- Drives one rotor of a toy quadcopter from a small motor, at about a quarter of the motor's speed.
- Datum in mm: rotor axis, ground z = 0.
- Pinion: PA6, 12 teeth, module 0.3, 20°, profile shift +0.3, axis 9.27 away, teeth from z = 12.6 to 15.6.
- Shaft: 1.5 steel with a knurl, passes right through; the wheel is pressed on and turns with it.
- Above: a bronze bush with a flange 3.8 wide, its face at z = 16.1. It takes the rotor's lift of 0.2 N.
- Below: a fixed pad at z = 11.7, 4 wide with a 2.6 hole for the shaft, which backs the wheel when a propeller is pushed on with 20 N.
- Housing wall at radius 8.0.
- 9,900 rpm at most; 5.5 mN m when the rotor is blocked.
- Greased once. 200,000 a year.

With 49 teeth the wheel fits the centre distance: 0.3 · (61/2 + 0.3) = 9.24 mm, plus 0.03 for scatter. The ratio is 4.08, and the 15.3 mm wheel clears the housing by 0.35 mm.

Acetal runs well on PA6 and on the bronze flange, and it moulds fine teeth. A blocked rotor puts 5.5 / 7.35 = 0.75 N on a tooth. Over a 1.8 mm face that is 0.75 / (1.8 · 0.3 · 0.4) = 3.5 MPa, so wear matters more than strength.

The wheel spins fast, so it is kept light: a rim 0.8 mm thick under the teeth and three spokes 1 mm thick. Gussets under the spokes stiffen them at the hub.

The hub runs from z = 12.0 to 15.95. It leaves 0.15 mm under the bush and 0.3 mm over the pad, and it gives a long grip on the knurl, 0.05 mm tight. All teeth lie in one mould half, so no parting line crosses them.

The part in build123d (millimetres):

```python
"""Main gear."""

import functools
import math
from build123d import *

DRAFT = 1
MODULE, PRESSURE_ANGLE, DEDENDUM, BACKLASH = 0.3, 20, 1.4, 0.06
GEAR_TEETH = 49
GEAR_Z, GEAR_FACE, GEAR_RIM_R, GEAR_HUB_D, GEAR_HUB_Z = 13.2, 1.8, 6.1, 3.4, 12
SPOKES, SPOKE_W, SPOKE_T = 3, 1.6, 1
GUSSET_R, GUSSET_W = 3.8, 1.4  # under the spokes' roots
PRESS = 0.05  # the main gear on its knurl
SHAFT_D = 1.5
END_FLOAT = 0.15
BUSH_FLANGE_T = 0.4
TUBE_FOOT = 16.5


def lean(height, degrees=DRAFT):
    return height * math.tan(math.radians(degrees))


def level(z):
    return Plane.XY.offset(z)


def block(x, y, z, draft=0):
    """A block between two values on each axis. With draft it narrows from its first z toward its second."""
    with BuildPart() as part:
        with BuildSketch(level(z[0])):
            with Locations((sum(x) / 2, sum(y) / 2)):
                Rectangle(abs(x[1] - x[0]), abs(y[1] - y[0]))
        extrude(amount=z[1] - z[0], taper=draft)
    return part.part


def post(d, z, at=(0, 0), draft=DRAFT):
    """A round post or core pin, d across at its first z, that narrows toward its second."""
    with BuildPart() as part:
        with BuildSketch(Plane.XZ):
            Polygon((0, z[0]), (d / 2, z[0]), (d / 2 - lean(abs(z[1] - z[0]), draft), z[1]), (0, z[1]), align=None)
        revolve(axis=Axis.Z)
    return part.part.translate((*at, 0))


def across(width):
    return (-width / 2, width / 2)


def spur_outline(teeth, shift):
    """Involute teeth, each thinned by half the backlash; the first lies on +x."""
    alpha, pitch_r = math.radians(PRESSURE_ANGLE), MODULE * teeth / 2
    base, tip, root = pitch_r * math.cos(alpha), pitch_r + MODULE * (1 + shift), pitch_r - MODULE * (DEDENDUM - shift)
    thickness = MODULE * (math.pi / 2 + 2 * shift * math.tan(alpha)) - BACKLASH / 2

    def flank(r, tooth, way):
        roll = math.acos(min(base / r, 1))
        angle = 2 * math.pi * tooth / teeth + way * (thickness / (2 * pitch_r) + math.tan(alpha) - alpha - math.tan(roll) + roll)
        return (r * math.cos(angle), r * math.sin(angle))

    start = max(base, root)
    with BuildSketch() as sketch:
        with BuildLine():
            for tooth in range(teeth):
                for way in (-1, 1):
                    ThreePointArc(*(flank(r, tooth, way) for r in (start, (start + tip) / 2, tip)))
                    if root < base:
                        Line(flank(root, tooth, way), flank(base, tooth, way))
                Line(flank(tip, tooth, -1), flank(tip, tooth, 1))
                Line(flank(root, tooth, 1), flank(root, tooth + 1, -1))
        make_face()
    return sketch.sketch


GEAR_HUB_TOP = TUBE_FOOT - BUSH_FLANGE_T - END_FLOAT


@functools.cache
def make_main_gear():
    with BuildPart() as gear:
        with BuildSketch(level(GEAR_Z)):
            add(spur_outline(GEAR_TEETH, 0))
            Circle(GEAR_RIM_R, mode=Mode.SUBTRACT)
        extrude(amount=GEAR_FACE)
        with BuildSketch(level(GEAR_Z)):
            with PolarLocations((GEAR_RIM_R + 0.4) / 2, SPOKES):
                Rectangle(GEAR_RIM_R + 0.4, SPOKE_W)
        extrude(amount=SPOKE_T)
        add(post(GEAR_HUB_D, (GEAR_Z, GEAR_HUB_TOP)))
        add(post(GEAR_HUB_D, (GEAR_Z, GEAR_HUB_Z)))
        with PolarLocations(0, SPOKES):
            add(block((0, GUSSET_R), across(GUSSET_W), (GEAR_Z, GEAR_HUB_Z), DRAFT))
        with Locations((0, 0, GEAR_HUB_TOP)):
            CounterSinkHole((SHAFT_D - PRESS) / 2, SHAFT_D / 2 + 0.2, counter_sink_angle=60)
    return gear.part


result = make_main_gear()
```
